- Two of these carry an action-camera platform on a quadcopter and let the pilot set its tilt.
- Datum: hinge axis, x up the slope, y square to it, in mm.
- Hinge: M3 screw at the origin. A second M3 screw, fixed to the frame 27 from the hinge, lies on the x axis at the lowest setting.
- Travel: 25 degrees upward from there, stopped at both ends and held by drawing the screws tight.
- The inner face lies on a flat side plate.
- Platform: 2 thick and 18.6 long, underside at y = 1.4, with M2 screws at x = 6.7 and 19.7 that reach 4 below it.
- Propeller tips sweep 6.6 outside the side plate, about 30 from the hinge.
- Load on each: 3.5 N acting 30 from the hinge; crashes.
- 1,000 a year, left and right alike.

M2 threads in an edge call for metal, while the propeller wants the part thin. At 3.6 mm, 7075-T6 leaves 0.8 mm beside each thread and 3 mm to the propeller. The rail is milled, then anodised, and is symmetrical through its thickness, so it fits either side.

The second screw runs in an arc slot of 27 mm radius, 3.2 mm wide, with 1.8 mm of metal outside it. Its ends are the stops, 25 degrees apart. Friction holds the setting: 3.5 x 30/27 = 3.9 N is needed at the slot, and an M3 screw drawn to 500 N gives about 75 N at a friction of 0.15.

The platform lies in a seat 19.0 mm long, which gives its 18.6 mm edge 0.4 mm of play and ends that share a fore-and-aft blow with the small screws. The seat is sunk, so the platform finishes flush with the lugs. The M2 threads run right through.

CAD program (CadQuery, mm):

```python
"""Rail."""

import math
import cadquery as cq


def polar(radius, angle, about=(0, 0)):
    return about[0] + radius * math.cos(math.radians(angle)), about[1] + radius * math.sin(math.radians(angle))


PLATE_T = 2
RAIL_T = 3.6
EDGE_BREAK = 0.3
M3_CLEAR = 3.2
M2 = 2
LEAD_IN = 0.3
TILT_TRAVEL = 25
CLAMP_RADIUS = 27
LUG_R = 3.4
SEAT_HEIGHT = LUG_R - PLATE_T
PLATFORM_MID, PLATFORM_L, PLATFORM_SCREW_PITCH, SEAT_PLAY = 13.2, 18.6, 13, 0.4
RAIL_OUTLINE = [
    (0, 0, LUG_R), (18.2, -LUG_R - 4, -4), (*polar(CLAMP_RADIUS, -TILT_TRAVEL), LUG_R),
    (0, 0, CLAMP_RADIUS + LUG_R), (CLAMP_RADIUS, 0, LUG_R)]
RAIL_SLOT = [
    (*polar(CLAMP_RADIUS, -TILT_TRAVEL), M3_CLEAR / 2), (0, 0, CLAMP_RADIUS + M3_CLEAR / 2),
    (CLAMP_RADIUS, 0, M3_CLEAR / 2), (0, 0, M3_CLEAR / 2 - CLAMP_RADIUS)]
RAIL_HOLES = [PLATFORM_MID - PLATFORM_SCREW_PITCH / 2, PLATFORM_MID + PLATFORM_SCREW_PITCH / 2]


def profile(rounds):
    """The sketch inside an outline: its rounds, joined by their common tangents."""
    runs = []
    for (xa, ya, ra), (xb, yb, rb) in zip(rounds, rounds[1:] + rounds[:1]):
        lean = math.asin(round((ra - rb) / math.hypot(xb - xa, yb - ya), 9))
        outward = math.degrees(math.atan2(yb - ya, xb - xa) + lean) - 90
        runs.append((polar(ra, outward, (xa, ya)), polar(rb, outward, (xb, yb)), outward))
    sketch = cq.Workplane("XY").workplane(offset=-RAIL_T / 2).moveTo(*runs[-1][1])
    for (x, y, radius), (_, _, before), (leave, end, outward) in zip(rounds, runs[-1:] + runs, runs):
        # a negative radius is a hollow, which runs clockwise
        turn = (outward - before) % 360 if radius > 0 else -((before - outward) % 360)
        sketch = sketch.threePointArc(polar(radius, before + turn / 2, (x, y)), leave)
        if math.dist(leave, end) > 1e-6:
            sketch = sketch.lineTo(*end)
    return sketch.close()


rail = (
    profile(RAIL_OUTLINE).extrude(RAIL_T)
    .faces("|Z").edges().chamfer(EDGE_BREAK)
    .cut(profile(RAIL_SLOT).extrude(RAIL_T))
    .cut(cq.Workplane("XY", origin=(PLATFORM_MID, LUG_R, 0)).box(PLATFORM_L + SEAT_PLAY, 2 * PLATE_T, RAIL_T))
)
for side in (">Z", "<Z"):
    rail = (
        rail.faces(side).workplane(origin=(0, 0, 0))
        .cskHole(M3_CLEAR, M3_CLEAR + 2 * LEAD_IN, 90, depth=RAIL_T)
    )
rail = (
    rail.copyWorkplane(cq.Workplane("ZX", origin=(0, SEAT_HEIGHT, 0)))
    .pushPoints([(0, x) for x in RAIL_HOLES])
    .cskHole(M2, M2 + 2 * LEAD_IN, 90, depth=SEAT_HEIGHT + LUG_R + 1)
)

result = rail
```
